Bolted under a robot's turret, this dog ends the turret's turn by running against a stop on the base. From the turning axis, its seat is a flat pad facing down, from 300 to 366 mm out and 130 mm to each side; heights count down from the pad. The stop is a lever 40 mm wide that reaches 125 mm from its pivot, which stands 503 mm from the axis, and it occupies 45 to 73 mm below the pad. It rests 27° to one side when struck, and the dog must also push it across when it comes from the other side. The lever's pocket has its floor at 73 mm, and the block round it begins 434 mm from the axis. In a crash the contact carries up to 190 kN, or 72 kN m about the axis. Sixty a year are needed, for dusty, damp halls.

A broad foot and a narrow claw, 71 mm below the seat, would waste most of a milled block, so the dog is cast. Estimated stresses reach 600 MPa in the neck, which rules out iron with 320 MPa yield. I take 42CrMo4, quenched and tempered to about 700 MPa, and paint it. The estimate needs a test.

The foot fills the pad and is 25 mm thick at its ends. Four M16 screws keep it shut. Two Ø20 hardened dowels, 208 mm apart, take the push: an estimated 140 kN on the worse one, with the twist and the push toward the axis counted and the screws' grip left out, is 446 MPa in shear. Their holes are finished together with the turret's.

The claw ends 426 mm from the axis, 8 mm short of the block, and runs 2 mm above the pocket's floor. It widens from 26 mm at the tip to 52 at the neck and 100 at the root. The tip's flanks slope by 34°, which is 7° more than the stop's swing, so that they lie flat on the lever in the middle of a crash stroke.

The claw's sides run into the foot's underside with a radius of 5 mm, which just clears the spot faces of the screws. In a sharp corner the steel can crack when it is quenched or struck. The mould is parted along the dog's middle plane, and the faces that run straight across lean by 1.5° from there, since without draft the pattern would tear the sand. On the foot this is added as metal: in the middle it is 28 mm thick before the spot faces are cut, and hangs 3 mm past the pad behind and 1 mm in front, where the turret leaves room.

The part in build123d (millimetres):

```python
"""Stop dog. z is the turret's turning axis and points up; the pad lies at z = 365, and the claw points along +x."""

import math
from functools import cache
from typing import NamedTuple
from build123d import *

STOCK = 3  # machining stock on castings
DRAFT = 1.5
GLANDS = {2: (1.6, 2.7), 3: (2.4, 4)}  # an O-ring's cord: depth and width of its groove
PITCH = {3: 0.5, 4: 0.7, 5: 0.8, 6: 1, 8: 1.25, 10: 1.5, 12: 1.75, 16: 2, 20: 2.5}
CLEAR = {3: 3.4, 4: 4.5, 5: 5.5, 6: 6.6, 8: 9, 10: 11, 12: 13.5, 16: 17.5, 20: 22}
TAP_DRILL = {3: 2.5, 4: 3.3, 5: 4.2, 6: 5, 8: 6.8, 10: 8.5, 12: 10.2, 16: 14, 20: 17.5}
PLUG_PITCH = 1.5
PORT_THREAD = 16
STOP_DOWEL = 20
UP = Plane.XY
NEAR = Plane.XZ  # x forward, y up, z toward the near side
AHEAD = Plane.YZ  # x toward the far side, y up, z forward


def corners(u, v, centre=(0, 0)):
    return [(centre[0] + a * u, centre[1] + b * v) for a, b in ((1, 1), (-1, 1), (-1, -1), (1, -1))]


class Holes(NamedTuple):
    """Holes that enter at a station of a frame and run its way (+1 or -1)."""
    frame: Plane
    at: float
    way: int
    places: list
    d: float
    depth: float
    kind: str = "drilled"  # drilled, pointed, reamed, reamed blind, tapped, tapped through, or port


class Seat(NamedTuple):
    """A round machined face, bore or spigot, cut from the station mouth down to floor. boss stays standing; rim is where the lead-in lies."""
    frame: Plane
    mouth: float
    floor: float
    d: float
    places: list = [(0, 0)]
    boss: float = 0
    rim: float = None


class Flat(NamedTuple):
    """A machined flat or pocket between two corners, cut from the station mouth down to floor."""
    frame: Plane
    mouth: float
    floor: float
    low: tuple
    high: tuple
    radius: float = 12


class ORing(NamedTuple):
    """An O-ring about z, at a station. On a spigot, d is the bore that it seals. In a face, d is its own bore, and its groove runs the way +1 or -1."""
    d: float
    at: float
    way: int = 0
    cord: int = 3


LEAD_IN = 1


def spun(points):
    """The solid that an outline of (radius, z) makes about z."""
    return Solid.revolve(Face(Wire.make_polygon([(r, 0, z) for r, z in points])), 360, Axis.Z)


def long_port(holes):
    """A port through a thick wall is tapped only at its mouth."""
    return holes.kind == "port" and holes.depth > PORT_THREAD + 5


def drill_depth(holes):
    return holes.depth + 3 * PITCH[holes.d] if holes.kind == "tapped" else holes.depth


def ring_bore(o_ring):
    return o_ring.d if o_ring.way else o_ring.d - 2 * GLANDS[o_ring.cord][0]


def gland(o_ring):
    """The groove of an O-ring on a spigot: (diameter, from, to)."""
    half = GLANDS[o_ring.cord][1] / 2
    return ring_bore(o_ring), o_ring.at - half, o_ring.at + half


def cutters(feature):
    """The solids that a feature takes away."""
    if isinstance(feature, ORing):
        (deep, wide), (d, z0, z1) = GLANDS[feature.cord], gland(feature)
        r0, r1 = d / 2, feature.d / 2 + 1
        if feature.way:
            r0, r1, z0, z1 = (d + feature.cord - wide) / 2, (d + feature.cord + wide) / 2, feature.at, feature.at + feature.way * deep
        return [spun([(r0, z0), (r1, z0), (r1, z1), (r0, z1)])]
    if isinstance(feature, Flat):
        (u0, v0), (u1, v1) = feature.low, feature.high
        face = outline([(u, v, feature.radius) for u, v in ((u0, v0), (u1, v0), (u1, v1), (u0, v1))])
        return [feature.frame.location * Pos(0, 0, feature.floor) * Solid.extrude(face, (0, 0, feature.mouth - feature.floor))]
    if isinstance(feature, Holes):
        r, z, way = feature.d / 2, feature.at, feature.way
        points = [(0, z - way * 0.2), (r, z - way * 0.2), (r, z + way * feature.depth)]
        if feature.kind == "tapped":
            core = TAP_DRILL[feature.d] / 2
            points += [(core, z + way * feature.depth), (core, z + way * drill_depth(feature))]
        if long_port(feature):
            core, step = r - PLUG_PITCH / 2, z + way * PORT_THREAD
            points[2:] = [(r, step), (core, step), (core, z + way * feature.depth)]
        if feature.kind == "reamed blind":
            points += [(r - 0.15, z + way * feature.depth), (r - 0.15, z + way * (feature.depth + 0.5))]
        points.append((0, points[-1][1] + way * 0.6 * points[-1][0] * (feature.kind in ("pointed", "reamed blind"))))
    else:
        r, inner, out = feature.d / 2, feature.boss / 2, math.copysign(1, feature.mouth - feature.floor)
        points = [(inner, feature.floor), (r, feature.floor), (r, feature.mouth), (inner, feature.mouth)]
        if feature.rim is not None and feature.boss:
            points[3:] = [(inner - LEAD_IN, feature.mouth), (inner - LEAD_IN, feature.rim), (inner, feature.rim - out * LEAD_IN)]
        elif feature.rim is not None:
            points[2:3] = [(r, feature.rim - out * LEAD_IN), (r + LEAD_IN, feature.rim), (r + LEAD_IN, feature.mouth)]
    solid = spun(points)
    return [feature.frame.location * Pos(u, v) * solid for u, v in feature.places]


def machine(*features):
    """Cuts seats, flats, grooves and holes from the part that is being built."""
    for feature in features:
        add(cutters(feature), mode=Mode.SUBTRACT)


def outline(points):
    """A face from corners (x, y) or (x, y, radius)."""
    face = Face(Wire.make_polygon([(p[0], p[1], 0) for p in points]))
    for p in points:
        if len(p) > 2 and p[2]:
            face = face.fillet_2d(p[2], [min(face.vertices(), key=lambda v: math.dist((v.X, v.Y), p[:2]))])
    return face if face.normal_at().Z > 0 else -face


def slab(frame, face, z0, z1, edge=0, parting=None):
    """A face drawn out from station z0 to z1, its edges rounded. With parting, it has draft from that station, and an end on the parting stays sharp."""
    with BuildPart() as part:
        if parting is None:
            extrude(Pos(0, 0, z0) * face, z1 - z0, dir=(0, 0, 1))
        else:
            if z1 > parting:
                extrude(Pos(0, 0, parting) * face, z1 - parting, taper=DRAFT)
            if z0 < parting:
                add(Solid.extrude_taper(face, (0, 0, parting - z0), DRAFT).mirror(Plane.XY).moved(Pos(0, 0, parting)))
        if edge:
            fillet([e for z in (z0, z1) if z != parting for e in part.edges().filter_by_position(Axis.Z, z - 0.01, z + 0.01)], edge)
    return frame.location * part.part


DOG_SEAT, DOG_FOOT = 365, (300, 366, 130)  # the turret's pad: its height, then from and to which x it reaches, and its half width
DOG_LEAN = DOG_FOOT[2] * math.tan(math.radians(DRAFT))  # what the draft adds to the foot at the parting, on the middle plane
DOG_SCREWS, DOG_DOWELS = corners(15, 68, (330, 0)), [(322, -104), (322, 104)]


def dog_foot():
    low, high, half = DOG_FOOT
    return outline([(low, -half, 12), (high - 24, -half, 12), (high, -half / 3, 60), (high + DOG_LEAN / 3, 0), (high, half / 3, 60), (high - 24, half, 12), (low, half, 12), (low - DOG_LEAN, 0)])


def drilled(blank, *features):
    with BuildPart() as part:
        add(blank)
        machine(*features)
    return part.part


STOP_FLOOR = 292
STOP_SWING = 27
DOG_EARS, DOG_SOLE, DOG_TIP, DOG_NECK, DOG_ROOT = 340, 294, 426, 399, 345
DOG_HALF, DOG_FLANK = (13, 26, 50), STOP_SWING + 7  # half widths at the tip, the neck and the root, and the slope of the flanks, which lie flat on the stop in mid stroke
DOG_CORNER, DOG_CEILING = 5, DOG_EARS - 1.9  # the radius between the claw's sides and the foot, and its upper end, just inside the foot's sloping underside
DOG = [(DOG_FOOT[0] + 2, DOG_EARS + 20), (DOG_FOOT[0] + 2, DOG_EARS - 3), (320, DOG_EARS - 3, 6), (350, DOG_SOLE, 4), (DOG_TIP, DOG_SOLE, 3), (DOG_TIP, 318, 3), (385, 320, 12), (DOG_FOOT[1] - 4, DOG_EARS + 4, 12), (DOG_FOOT[1] - 4, DOG_EARS + 20)]  # on the middle plane
DOG_FACE = Flat(UP, DOG_SEAT + 10, DOG_SEAT, (DOG_FOOT[0] - 20, -DOG_FOOT[2] - 20), (DOG_FOOT[1] + 20, DOG_FOOT[2] + 20))
DOG_SPOTS = Seat(UP, DOG_EARS - 5, DOG_EARS + STOCK, 26, DOG_SCREWS)
DOG_HOLES = [Holes(UP, DOG_SEAT, -1, DOG_SCREWS, CLEAR[16], DOG_SEAT - DOG_SPOTS.floor), Holes(UP, DOG_SEAT, -1, DOG_DOWELS, STOP_DOWEL, DOG_SEAT - DOG_EARS + STOCK, "reamed")]


@cache
def dog_casting():
    slope, (tip, neck, root) = math.tan(math.radians(DOG_FLANK)), DOG_HALF
    side = [(DOG_FOOT[0], root), (DOG_ROOT, root, 8), (DOG_NECK, neck, 12), (DOG_TIP - (neck - tip) / slope, neck, 4), (DOG_TIP + 5, tip - 5 * slope)]
    wide = [(p[0], p[1] + DOG_CORNER + 1) for p in side]  # leaves metal for the rounded corners
    room = side + [(DOG_TIP + 40, 80), (DOG_FOOT[0], 80)]  # the space beside the claw
    far, top = 2 * DOG_FOOT[2], DOG_SEAT + STOCK
    thick = outline([(-far, DOG_EARS + DOG_LEAN), (0, DOG_EARS - DOG_LEAN), (far, DOG_EARS + DOG_LEAN), (far, top - DOG_LEAN), (0, top + DOG_LEAN), (-far, top - DOG_LEAN)])  # the foot's two faces, with their draft
    with BuildPart() as dog:
        add(slab(NEAR, outline(DOG), -root - 10, root + 10, parting=0))
        add(slab(UP, outline(wide + [(x, -y) for x, y in wide[::-1]]), STOP_FLOOR, DOG_SEAT), mode=Mode.INTERSECT)
        for way in (1, -1):
            add(slab(UP, outline([(p[0], way * p[1], *p[2:]) for p in room[::way]]), STOP_FLOOR - 10, DOG_CEILING, DOG_CORNER), mode=Mode.SUBTRACT)
        add(slab(UP, dog_foot(), DOG_EARS - 10, DOG_SEAT + 10) & slab(AHEAD, thick, DOG_FOOT[0] - 20, DOG_FOOT[1] + 20))
    return dog.part


result = drilled(dog_casting(), DOG_FACE, DOG_SPOTS, *DOG_HOLES)
```
